In folding binoculars an arm in the bridge moves a lens cell inside each barrel. This part joins the two, and must let the barrel swing 60° without moving the cell.

Measured in mm outward from a flat on the cell:
- cell wall behind the flat: aluminium, 3.05 thick; the light needs everything deeper than 3.3
- seal in the barrel's slot: opening 4.2 wide, out to 3.0
- hinge axis: crosses this part's line at 12.1, square to it
- arm: round end of radius 3.35 about the hinge axis, with a fork gap of 3.1; the fork is closed 2 beyond the axis

A spring loads the fork contact with up to 2.6 N along the barrel, always the same way. The part goes in from outside the barrel, after the cell. It slides 4.5 with the cell, in grease. Needed: 120,000 a year.

If the pin points straight at the hinge axis, folding only swings its tip inside the fork. That makes it a plain round part: stainless 304, cold headed, with a rolled thread, which is cheap at this number.

An M2.5 thread, 3.2 mm long, uses the whole cell wall and stays out of the light. A 4 mm body seats on the flat and fills the seal's 4.2 mm opening.

The tip is 3 mm across for the 3.1 mm fork, and ends at 11.4 mm, just short of the hinge axis. It overlaps the arm's end by about 2.6 mm. The spring keeps it against one side, so the 0.1 mm of play doesn't show.

At the flat the moment is about 2.6 x 10 = 26 N mm, some 36 MPa in the thread's core. A slot in the tip, 0.5 mm wide, takes a screwdriver from outside.

The model, in OpenSCAD:

```openscad
// Drive pin. Screwed into the cell up to its shoulder; its round tip lies in the cross arm's fork.

$fn = 96;
eps = 0.01;

BREAK = 0.3;

DRIVE_D = 4;
DRIVE_L = 11.4;
DRIVE_TIP_D = 3;
DRIVE_TIP_L = 3.3;
DRIVE_SLOT = 0.5;
SLOT_DEPTH = 0.8;

DRIVE_THREAD = 2.5;
DRIVE_PITCH = 0.45;
DRIVE_SHANK = 3.2;

// A round body from [diameter, z] corners.
module turned(outline) {
    rotate_extrude()
        polygon([for (p = outline) [p[0] / 2, p[1]]]);
}

// The outline of a thread from its tip to a shoulder, with the blank left for the last pitch.
function rolled_thread(d, pitch, shoulder, length) =
    let (blank = d - 0.65 * pitch)
    [
        [0, shoulder - length],
        [d, shoulder - length],
        [d, shoulder - pitch],
        [blank, shoulder - pitch],
        [blank, shoulder]
    ];

function drive_pin_outline() =
    let (step = DRIVE_L - DRIVE_TIP_L)
    concat(
        rolled_thread(DRIVE_THREAD, DRIVE_PITCH, 0, DRIVE_SHANK),
        [
            [DRIVE_D, 0],
            [DRIVE_D, step - 0.5],
            [DRIVE_TIP_D, step],
            [DRIVE_TIP_D, DRIVE_L - BREAK],
            [DRIVE_TIP_D - 2 * BREAK, DRIVE_L],
            [0, DRIVE_L]
        ]
    );

module slot() {
    translate([-DRIVE_D / 2, -DRIVE_SLOT / 2, DRIVE_L - SLOT_DEPTH])
        cube([DRIVE_D, DRIVE_SLOT, SLOT_DEPTH + eps]);
}

difference() {
    turned(drive_pin_outline());
    slot();
}
```
